Design the spindle on which a reel of wire turns in a site cart. Reels have a 19.05 mm bore and weigh up to 10 kg; a narrow one may sit at mid-span.

The spindle lies in 19 mm holes in two upright plates, each 2.5 mm thick. Measure from the outer face of the right plate, positive to the left: the left plate's outer face is at 366.5. A 2.5 mm thick ring, bored to suit, is fixed on the right end with its inner face at -3 and its outer face flush with the spindle's end. On the left, a 4.5 mm linch pin crosses the spindle at 370.5. Its spring ring closes round the spindle's end and takes up the space to 4.75 mm beyond the pin's centre.

It is pulled out to the right by hand, in gloves, many times a week. The cart holds eight, so 24,000 a year, and weight matters.

The bore decides the diameter. Powder coat adds about 0.16 mm, so a 19 mm tube would come to 19.16 and jam in a 19.05 bore. An 18 mm tube comes to 18.16 and runs free in both the reel and the plates.

Solid bar would weigh 0.77 kg. S235 tube with a 1.2 mm wall weighs 0.19 kg, and 98 N at mid-span gives only 98 x 364 / 4 / 250 = 36 MPa.

The length is 384 mm: from the ring's outer face at -5.5 to 8 mm past the pin. That tail leaves 3 mm beyond the closed spring ring, so it can't slip off the end. The cross hole is 5 mm, an easy fit for the pin, and countersunk on both sides so that it doesn't snag a glove or the reel.

Both ends have a 0.4 mm outside chamfer, a lead-in at the tail and a weld groove at the ring. The tail's bore is broken by 0.3 mm.

The part in CadQuery (millimetres):

```python
"""Small axle. Its tail, the left end, is at z = 0 and z runs to the right: a place p in the brief is at z = 378.5 - p."""

import cadquery as cq

WIDTH = 384
TUBE_D = 20
PLATE_T = 2.5  # the two plates and the ring
SPAN = WIDTH - TUBE_D  # between the middles of the two plates
SIDE_X = SPAN / 2
SMALL_D = 18
SPOOL_WALL = 1.2
END_CHAMFER, BORE_CHAMFER = 0.4, 0.3  # the tail's lead-in and the head's weld groove; the broken edge of the tail's bore
END_PLAY = 4
HOLE_CHAMFER = 0.5  # takes the burr off the cross hole
STAND_OFF = 3  # the part of the end play that lies behind the ring
PIN_HOLE_D, TAIL = 5, 8  # cross hole, and the tube beyond its middle
HEAD_BACK = 3
FACE_X = SIDE_X + PLATE_T / 2  # outer faces of the plates, from mid-span
FLANGE_X = FACE_X + STAND_OFF
PIN_X = -(FACE_X + END_PLAY - STAND_OFF + HEAD_BACK)
SPOOL_L = FLANGE_X + PLATE_T - PIN_X + TAIL

d = SMALL_D

axle = (
    cq.Workplane("XY")
    .circle(d / 2)
    .circle(d / 2 - SPOOL_WALL)
    .extrude(SPOOL_L)
    .edges("%CIRCLE")
    .edges(cq.selectors.RadiusNthSelector(-1))
    .chamfer(END_CHAMFER)
    .faces("<Z")
    .edges(cq.selectors.RadiusNthSelector(0))
    .chamfer(BORE_CHAMFER)
)

for plane, side in (("ZY", -1), ("YZ", 1)):
    axle = axle.copyWorkplane(cq.Workplane(plane, origin=(side * d / 2, 0, TAIL))).cskHole(
        PIN_HOLE_D, PIN_HOLE_D + 2 * HOLE_CHAMFER, 90, depth=d / 2
    )

result = axle
```
